- A wipeable front for the lower part of an analyzer's gantry, which also covers two leads that come off the gantry's edge.
- Datum: machine's middle x = 0, beam's lower edge z = 0, gantry's front face y = 0.
- It lies on an apron whose lower edge runs from (-44, -49) to (147, -47), then along z = -25 from x = 166 to 191, and up to (203, -11), where a leg goes down. The gantry ends at x = 219, where its face bends back with an outer radius of 6.
- M4 nuts in the apron at (-37, -42) and (155, -15).
- The leads leave the apron's edge downward at x = -27.5 to -22.5.
- A rack passes left of x = -54. Cups pass at x = 83 to 105, up to z = -57. The moving head passes 5 in front of the gantry, above z = -9, and 3 or less above z = 14.
- Load: a wiping hand, 20 N. Disinfectant.
- 400 a year.

The head leaves only 5 mm in front of the gantry, so the shield is a flat sheet with no flange: 1.5 mm 5052, cut by laser, which keeps 3.5 free. Powder coating stands up to disinfectant.

The outline follows the apron's edge, mostly within a few millimetres. At the left a tab 37 wide goes down to z = -59, ten below the apron, and hides the leads where they come off. It begins at x = -45, 9 clear of the rack. Over the cups the edge lies at -48, again 9 clear.

That tab overhangs the apron most. A hand's 20 N at its tip gives 20 x 10 / (37 x 1.5² / 6) = 14 MPa, so it won't bend in cleaning. Two 4.5 holes take the screws, both below the head's path.

The right end isn't good yet. The sheet runs to x = 218, but the gantry's face is flat only to 219 - 6 = 213. The last 5 stand free over the bend, and the gap behind them grows to 6 - √(6² - 5²) = 2.7, where dirt lodges out of a cloth's reach. The two corners at x = 218 must move in to 212; the edge then still lies 2 below the apron's corner at x = 203.

The part in CadQuery (millimetres):

```python
"""Shield, laid flat: x is the machine's x, y the height from the beam's lower edge, and z = 0 the back, which lies on the gantry; z points to the front.
The heights in SHIELD_HOLES and SHIELD_EDGE count from the bench, where the beam's lower edge is at BEAM_Z."""

import cadquery as cq

BEAM_HALF = 219
BEAM_Z = 188
SHIELD_T, SHIELD_HOLES = 1.5, [(-37, 146), (155, 173)]
SHIELD_EDGE = [(-45, BEAM_Z), (-45, 129), (-8, 129), (-8, 140), (147, 140), (170, 158), (188, 158), (BEAM_HALF - 1, BEAM_Z - 3), (BEAM_HALF - 1, BEAM_Z)]
CLEAR = {2.5: 2.9, 3: 3.4, 4: 4.5, 5: 5.5}


shield = (
    cq.Workplane("XY")
    .polyline([(x, z - BEAM_Z) for x, z in SHIELD_EDGE])
    .close()
    .extrude(SHIELD_T)
    .edges("|Z")
    .fillet(1)
    .faces(">Z")
    .workplane(origin=(0, 0, 0))
    .pushPoints([(x, z - BEAM_Z) for x, z in SHIELD_HOLES])
    .hole(CLEAR[4])
)

result = shield
```
